This part hangs a robot's wheel axle under its 1.6 mm circuit board and stops two motors sliding endways. Zero is the board's underside over mid-axle; x runs along the axle, z up, mm.

- Axle 3 mm, touching the board, with a flat underneath, 0.6 deep, x ±20. It must not turn or slide.
- Wheel gears' faces at x ±36.8, wanting 0.2 gap; 1.4 N per wheel at x ±49.8.
- Motor ends at x ±3.7 and ±28.7, 0.2 play. Board slots: 2 × 6 at (±29.7, 24.1), 8 × 2 at (0, 34.1).
- 2 mm screws from above, x ±11.5 and ±27.5: y −6.5, reaching 6.4 down; y 7.5 and 43, reaching 5.2.
- 2 mm dowels under the motor brackets' 1.2 mm feet, reaching 2.4, x ±19.5, y 7.5 and 43; they set gear centres.
- Board hole 3 mm at (0, −10.6), window 5 × 7 at (0, 0), sides at x ±33.6 beside the axle.
- Gears 25.7 across, centre y 14.4, z 2.9, from x ±34.3.
- Circuit parts fill the space behind y 11; soldering at (−19.5, −7.5).

3,000 a year, indoors.

So many positions have to agree that one ABS moulding should hold them all. It is a plate under the axle with an open frame of narrow bars behind, which leaves room for the circuit.

The axle lies in a groove 0.03 mm shallower than its diameter, so the board grips it. A key 39.8 mm long fits the flat with 0.1 mm at each end. The groove's ridge runs out to x ±36.6 to take the wheels' thrust, and is cut back at y 0.8 there to clear the gears.

Dowel seats are 2.04 mm, round in front and 0.6 mm longer at the rear, so that spacing errors cannot jam a bracket. The three stops rise 2.2 and 4 mm above the board. Screw bosses are 4.4 mm across with 1.6 mm pilot holes for thread-forming screws.

Walls are 1.2 mm with 2.4 mm ribs below. The front edge is cut back for the soldering iron. A 5 × 7 mm opening pierces the middle.

CAD program (FreeCAD, mm):

```python
"""Axle cradle. Origin on the board's underside, over the middle of the axle."""

import math
import FreeCAD as App
import Part
from FreeCAD import Vector

SIDES = (1, -1)  # left, right
WALL = 1.2
DRAFT = 1
PIN_DRAFT = 0.6  # in bores
SHUT_DRAFT = 3  # where the mould's halves slide shut on each other
SQUEEZE = 0.03  # of the groove on the axle, which stays captive even if it is not gripped
RIB = 1.15
ROOT_R = 0.3
LEAD_IN = 0.3
PILOT_D = 1.6
BOSS_D = 4.4
BOSS_L = 6.6  # below the board; less by a bracket's foot where one lies under the screws' heads
MODULE = 0.5
SMALL_TEETH = 10
LARGE_TEETH = 50
CENTRES = MODULE * (SMALL_TEETH + LARGE_TEETH) / 2 + 0.05
GEAR_W = 1.5
GEAR_GAP = 1  # between the two large gears on each side
END_PLAY = 0.4
MOTOR_FLATS = 15.1
CAN_L = 20
CAP_L = 5
TYRE_D = 38
AXLE_D = 3
FLAT_L = 40  # a flat underneath lies on the cradle's key, against turning and sliding
FLAT_DEPTH = 0.6
CROSS_D = 2.5
WASHER_T = 0.5
BOARD_T = 1.6
BOARD_HALF = 33.6
CORNER_R = 2
WINDOW = (5, 7)
ROUTER_R = 0.5
PEG_Y = -10.6
SCREW_INNER = 11.5
SCREW_OUTER = 27.5
ROW_Y = -6.5
FRONT_Y = 7.5
REAR_Y = 43
AXLE_Z = TYRE_D / 2
BOARD_Z = AXLE_Z + AXLE_D / 2
DECK_Z = BOARD_Z + BOARD_T
CROSS_Z = DECK_Z + CROSS_D / 2
MOTOR_Z = DECK_Z + MOTOR_FLATS / 2
CROSS_Y = math.sqrt(CENTRES**2 - (CROSS_Z - AXLE_Z) ** 2)
MOTOR_Y = CROSS_Y + math.sqrt(CENTRES**2 - (MOTOR_Z - CROSS_Z) ** 2)
MOTOR_X = 28.7
WASHER_X = BOARD_HALF + 0.1
COMPOUND_X = WASHER_X + WASHER_T + 0.1
WHEEL_GEAR_X = COMPOUND_X + GEAR_W + GEAR_GAP
THRUST_X = WHEEL_GEAR_X - END_PLAY / 2
BRACKET_X = (SCREW_INNER + SCREW_OUTER) / 2
BLEND_R = 0.6
DOWEL_D = 2  # one under each foot goes through the board into the cradle and sets the second stage's centres
CRADLE_EDGE = BOSS_D / 2 + 0.5  # beyond the screws
BAR_W = 2 * CRADLE_EDGE
RIB_H = 2.4
THRUST_BACK = 0.8  # the ridge's ends take the wheels' thrust, and stop here to clear the compound gears
KEY_PLAY = (0.1, 0.04)  # at each end of the axle's flat, and under it
PEG_D = 2.8
PEG_H = 1
PEG_TAB = 6
DOWEL_PLAY = 0.04
DOWEL_SLOT = 0.6  # the rear dowels' holes are so much longer
IRON_BAY_Y = -3.4  # the plate is cut back to here round the plus lead's solder joint
STOP_T = 1.6
STOP_PLAY = 0.2  # at each end of a motor
OUTER_STOP = (5, 2.2)  # width, and height over the board
OUTER_STOP_X = MOTOR_X + STOP_PLAY + STOP_T / 2
OUTER_STOP_Y = MOTOR_Y - 4
INNER_STOP = (2 * (MOTOR_X - CAN_L - CAP_L - STOP_PLAY), 4)  # length, and height over the board
INNER_STOP_Y = MOTOR_Y + 6  # beside the caps' bosses
UP = Vector(0, 0, 1)
DOWN = Vector(0, 0, -1)


def tan(degrees):
    return math.tan(math.radians(degrees))


def polar(radius, radians):
    return radius * math.cos(radians), radius * math.sin(radians)


def rounded_rectangle(centre, length, width, radius):
    """A level outline; a slot if the radius is half the width."""
    a, b = length / 2 - radius, width / 2 - radius
    arcs = []
    for i, (x, y) in enumerate(((a, b), (-a, b), (-a, -b), (a, -b))):
        arcs.append(Part.makeCircle(radius, centre + Vector(x, y, 0), UP, 90 * i, 90 * i + 90))
    edges = []
    for i, arc in enumerate(arcs):
        edges.append(arc)
        start = arc.valueAt(arc.LastParameter)
        following = arcs[(i + 1) % 4]
        end = following.valueAt(following.FirstParameter)
        if start.distanceToPoint(end) > 1e-6:
            edges.append(Part.makeLine(start, end))
    return Part.Wire(edges)


def drafted_plate(centre, length, width, radius, height, draft):
    """A plate with round corners that tapers from centre towards height, up or down."""
    lean = abs(height) * tan(draft)
    return Part.makeLoft([
        rounded_rectangle(centre, length, width, radius),
        rounded_rectangle(centre + Vector(0, 0, height), length - 2 * lean, width - 2 * lean, radius - lean),
    ], True, True)


def drafted_box(centre, length, width, height, draft):
    """A box with sharp corners that tapers from centre towards height, up or down."""
    lean = abs(height) * tan(draft)
    a, b = length / 2, width / 2
    box = Part.makeWedge(-a, 0, -b, lean - b, lean - a, a, abs(height), b, b - lean, a - lean)
    box.rotate(Vector(0, 0, 0), Vector(1, 0, 0), 90 if height > 0 else -90)
    box.translate(centre)
    return box


def drafted_pin(centre, radius, height, draft):
    """A round pin that tapers from centre towards height, up or down."""
    length = abs(height)
    return Part.makeCone(radius, radius - length * tan(draft), length, centre, UP if height > 0 else DOWN)


def along_axle(edges):
    """The prism of a section at x = 0, over more than the ridge's length."""
    face = Part.Face(Part.Wire(edges))
    face.translate(Vector(-THRUST_X - 1, 0, 0))
    return face.extrude(Vector(2 * (THRUST_X + 1), 0, 0))


def cradle_screws():
    return [(s * x, y) for y in (ROW_Y, FRONT_Y, REAR_Y) for s in SIDES for x in (SCREW_INNER, SCREW_OUTER)]


def under_head(y):
    """What lies between the board and the heads of a row of the cradle's screws: nothing, or a bracket's foot."""
    return 0 if y == ROW_Y else WALL


def bracket_dowels():
    return [(s * BRACKET_X, y) for y in (FRONT_Y, REAR_Y) for s in SIDES]


def cradle_ridge():
    """The round ridge under the axle, with fillets where it meets the plate."""
    radius, centre = AXLE_D / 2 + WALL, AXLE_D / 2
    y, z = polar(radius, math.radians(SHUT_DRAFT))
    root = y + (centre + z - WALL) * tan(SHUT_DRAFT)
    reach = ROOT_R / tan((90 + SHUT_DRAFT) / 2)
    dy, dz = reach * math.sin(math.radians(SHUT_DRAFT)), reach * math.cos(math.radians(SHUT_DRAFT))
    middle = Vector(0, root + reach, -WALL - ROOT_R)
    to_root = Vector(0, root, -WALL) - middle
    right = [
        Vector(0, radius + BLEND_R, 0),
        Vector(0, radius + BLEND_R, -WALL),
        Vector(0, root + reach, -WALL),
        middle + to_root * (ROOT_R / to_root.Length),
        Vector(0, root - dy, -WALL - dz),
        Vector(0, y, -centre - z),
    ]
    left = [Vector(0, -p.y, p.z) for p in right]
    return along_axle([
        Part.makeLine(left[0], left[1]),
        Part.makeLine(left[1], left[2]),
        Part.Arc(left[2], left[3], left[4]).toShape(),
        Part.makeLine(left[4], left[5]),
        Part.Arc(left[5], Vector(0, 0, -centre - radius), right[5]).toShape(),
        Part.makeLine(right[5], right[4]),
        Part.Arc(right[4], right[3], right[2]).toShape(),
        Part.makeLine(right[2], right[1]),
        Part.makeLine(right[1], right[0]),
        Part.makeLine(right[0], left[0]),
    ])


def cradle_groove():
    """The seat of the axle: a round bottom, on flanks that spread up to the board."""
    radius, centre = AXLE_D / 2 + 0.02, AXLE_D / 2 - 0.02 - SQUEEZE
    y, z = polar(radius, math.radians(SHUT_DRAFT))
    spread = y + (centre + z) * tan(SHUT_DRAFT)
    a, b = Vector(0, -y, -centre - z), Vector(0, y, -centre - z)
    c, d = Vector(0, spread, 0), Vector(0, -spread, 0)
    return along_axle([
        Part.Arc(a, Vector(0, 0, -centre - radius), b).toShape(),
        Part.makeLine(b, c),
        Part.makeLine(c, d),
        Part.makeLine(d, a),
    ])


def cradle_bars():
    """Middle and length along x and y of the frame's bars: two rails, their rear ends, and the stops' arms."""
    arm = OUTER_STOP_X - BRACKET_X - STOP_T / 2
    return [((0, INNER_STOP_Y), 2 * BRACKET_X, 0), *[bar for s in SIDES for bar in (
        ((s * BRACKET_X, (FRONT_Y + REAR_Y) / 2), 0, REAR_Y - FRONT_Y),
        ((s * BRACKET_X, REAR_Y), SCREW_OUTER - SCREW_INNER, 0),
        ((s * (BRACKET_X + arm / 2), OUTER_STOP_Y), arm, 0))]]


def pilot_hole():
    """For a screw that comes from above, with its lead-in; the mouth lies on z = 0."""
    lean = BOSS_L / 2 * tan(PIN_DRAFT)
    bore = Part.makeCone(PILOT_D / 2 + lean, PILOT_D / 2 - lean, BOSS_L, Vector(0, 0, 0), DOWN)
    mouth = Part.makeCone(PILOT_D / 2 + LEAD_IN, PILOT_D / 2, LEAD_IN, Vector(0, 0, 0), DOWN)
    return bore.fuse(mouth)


def dowel_holes():
    """The cradle's seats for the brackets' dowels, round in front and long at the rear, with their lead-ins."""
    size = DOWEL_D + DOWEL_PLAY
    length = WALL + RIB_H - LEAD_IN
    holes = []
    for s in SIDES:
        seat = Vector(s * BRACKET_X, FRONT_Y, -LEAD_IN)
        bore = Part.makeCylinder(size / 2, length, seat, DOWN)
        holes.append(bore.fuse(drafted_pin(seat, size / 2, LEAD_IN, -45)))
        seat = Vector(s * BRACKET_X, REAR_Y, -LEAD_IN)
        slot = Part.Face(rounded_rectangle(seat, size, size + DOWEL_SLOT, size / 2)).extrude(DOWN * length)
        holes.append(slot.fuse(drafted_plate(seat, size, size + DOWEL_SLOT, size / 2, LEAD_IN, -45)))
    return holes


def motor_stop(x, y, length, width, height):
    """A stop that stands on the cradle, with a chamfer round its top."""
    block = drafted_box(Vector(x, y, 0), length, width, height, DRAFT / 2)
    return block.makeChamfer(LEAD_IN, [e for e in block.Edges if e.CenterOfMass.z > height - 0.01])


front, rear = ROW_Y - CRADLE_EDGE, FRONT_Y + CRADLE_EDGE
depth = AXLE_D + WALL

footprint = drafted_box(Vector(0, 0, 0), 2 * BOARD_HALF, rear - front, -depth - 1, DRAFT).fuse(
    drafted_box(Vector(0, (front + THRUST_BACK) / 2, 0), 2 * THRUST_X, THRUST_BACK - front, -depth - 1, DRAFT))
cradle = cradle_ridge().common(footprint)

# plate
plate = drafted_plate(
    Vector(0, (front + rear) / 2, 0), 2 * (SCREW_OUTER + CRADLE_EDGE), rear - front, CORNER_R, -WALL, DRAFT)
plate = plate.fuse(drafted_plate(
    Vector(0, PEG_Y + PEG_TAB / 4, 0), PEG_TAB, 1.5 * PEG_TAB, PEG_TAB / 2, -WALL, DRAFT))
plate = plate.cut([drafted_plate(
    Vector(s * BRACKET_X, front, 0), SCREW_OUTER - SCREW_INNER - BAR_W, 2 * (IRON_BAY_Y - front),
    CORNER_R, -WALL, -DRAFT) for s in SIDES])
cradle = cradle.fuse(plate).removeSplitter()
for middle, along_x, along_y in cradle_bars():
    bar = drafted_plate(Vector(*middle, 0), along_x + BAR_W, along_y + BAR_W, CORNER_R / 2, -WALL, DRAFT)
    cradle = cradle.fuse(bar).removeSplitter()

# ribs under the bars, and from the bosses to the ridge
ribs = [drafted_box(Vector(*middle, -WALL), along_x + RIB, along_y + RIB, -RIB_H, DRAFT)
        for middle, along_x, along_y in cradle_bars()]
for x, y in cradle_screws() + bracket_dowels():
    if y < REAR_Y:
        ribs.append(drafted_box(Vector(x, y / 2, -WALL), RIB, abs(y), -RIB_H, DRAFT))
cradle = cradle.multiFuse(ribs).removeSplitter()

bosses = [drafted_pin(Vector(x, y, -WALL), (BOSS_D + DOWEL_SLOT) / 2, -RIB_H, DRAFT) for x, y in bracket_dowels()]
for x, y in cradle_screws():
    bosses.append(drafted_pin(Vector(x, y, -WALL), BOSS_D / 2, WALL + under_head(y) - BOSS_L, DRAFT))
cradle = cradle.multiFuse(bosses).removeSplitter()

cradle = cradle.cut(cradle_groove())
# key under the axle's flat
key_l = FLAT_L - 2 * KEY_PLAY[0]
key_top = FLAT_DEPTH - AXLE_D - KEY_PLAY[1]
key = Part.makeBox(key_l, AXLE_D, FLAT_DEPTH, Vector(-key_l / 2, -AXLE_D / 2, key_top - FLAT_DEPTH))
cradle = cradle.fuse(key).removeSplitter()
cradle = cradle.cut(drafted_plate(Vector(0, 0, 0), *WINDOW, ROUTER_R, -depth - 1, -SHUT_DRAFT))
cradle = cradle.cut([pilot_hole().translated(Vector(x, y, 0)) for x, y in cradle_screws()])
cradle = cradle.cut(dowel_holes())

stops = [motor_stop(s * OUTER_STOP_X, OUTER_STOP_Y, STOP_T, OUTER_STOP[0], BOARD_T + OUTER_STOP[1]) for s in SIDES]
stops.append(motor_stop(0, INNER_STOP_Y, INNER_STOP[0], STOP_T, BOARD_T + INNER_STOP[1]))
peg = drafted_pin(Vector(0, PEG_Y, 0), PEG_D / 2, PEG_H, SHUT_DRAFT)
cradle = cradle.multiFuse([*stops, peg]).removeSplitter()

result = cradle
Part.show(result)
```
